This door closes the left bay of a machine's base cabinet and is opened for service. It turns on a vertical axis near the cabinet's front corner, carried by two round steel lugs, 57 mm across and 5 mm thick, that sit inside it at top and bottom. Measured from that axis, the cabinet's front plane is 30 mm forward, its side 34 mm outward, and the edge of the neighbouring centre door 538 mm inward. The opening is 419 mm high. A quarter-turn lock with a 12 mm barrel sits 510 mm from the axis and about 195 mm above the door's lower edge. The load is only hands and knees, indoors. 100 a year.

The door is one piece of 1.5 mm DC01 sheet, laser-cut and folded, which suits 100 a year and takes paint well.

Its outer edge is rolled to a 30 mm outside radius about the pivot axis. As the door turns, that edge moves along its own cylinder, so it keeps its gap to the cabinet's side and needs no room to swing. The lugs fit inside the roll.

The other three edges have 18 mm returns, which stiffen the sheet and hide its cut edge. The top and bottom returns start 40 mm from the axis, to leave the lugs their place, and the folds stop short of the corners so that they don't collide.

The skin reaches 534 mm from the axis, 4 mm short of the centre door, and is 416 mm high, 3 mm less than the opening. The lock goes through a 12.3 mm hole.

CAD program (OpenSCAD, mm):

```openscad
// Left door.

$fn = 96;

SHEET = 1.5;
BEND = 2;  // inside radius of the bends in thin sheet

ROUND = 30;  // the cabinet's front edges
PIVOT_X = 866;
SEAM_X = 330;
SEAM = 4;  // between the doors
DOOR_Z = [134, 550];
DOOR_RETURN = 18;
DOOR_W = PIVOT_X - SEAM_X - SEAM / 2;
DOOR_H = DOOR_Z[1] - DOOR_Z[0];
LOCK_X = 356;
LOCK_Z = 329;
LOCK_M = 12;

eps = 0.01;

function polar(r, a) = r * [cos(a), sin(a)];

// A quarter turn about the centre, counterclockwise from angle a.
function arc(centre, r, a) =
    [for (i = [0 : $fn / 4]) centre + polar(r, a + i * 360 / $fn)];

// The section of a bent sheet. Start and end lie on its outer face, with the metal on the left;
// each bend is a quarter turn to the left: [centre, inside radius, start angle].
module folded(start, bends, end) {
    first = bends[0][2];
    last = bends[len(bends) - 1][2] + 90;
    outer = [start, for (b = bends) each arc(b[0], b[1] + SHEET, b[2]), end];
    inner = [
        start - polar(SHEET, first),
        for (b = bends) each arc(b[0], b[1], b[2]),
        end - polar(SHEET, last)
    ];
    polygon(concat(outer, [for (i = [len(inner) - 1 : -1 : 0]) inner[i]]));
}

// A side door about its pivot: a pan whose outer edge is rolled round the cabinet's corner.
module door_skin() {
    corner = BEND + SHEET + 1;
    r = BEND + SHEET;
    rolled = [[0, 0], ROUND - SHEET, 180];
    lip = DOOR_RETURN - ROUND;

    difference() {
        union() {
            translate([0, 0, corner])
                linear_extrude(DOOR_H - 2 * corner)
                    folded([-ROUND, 3],
                           [rolled, [[DOOR_W - r, r - ROUND], BEND, 270]],
                           [DOOR_W, lip]);

            // top and bottom returns
            translate([40, 0, 0])
                rotate([90, 0, 90])
                    linear_extrude(DOOR_W - 40 - corner)
                        folded([lip, DOOR_H],
                               [[[r - ROUND, DOOR_H - r], BEND, 90],
                                [[r - ROUND, r], BEND, 180]],
                               [lip, 0]);

            // the rolled edge runs the door's whole height
            linear_extrude(DOOR_H)
                folded([-ROUND, 3], [rolled], [36, -ROUND]);
        }

        // lock
        translate([PIVOT_X - LOCK_X, -ROUND - eps, LOCK_Z - DOOR_Z[0]])
            rotate([-90, 0, 0])
                cylinder(d = LOCK_M + 0.3, h = SHEET + 2 * eps);
    }
}

door_skin();
```
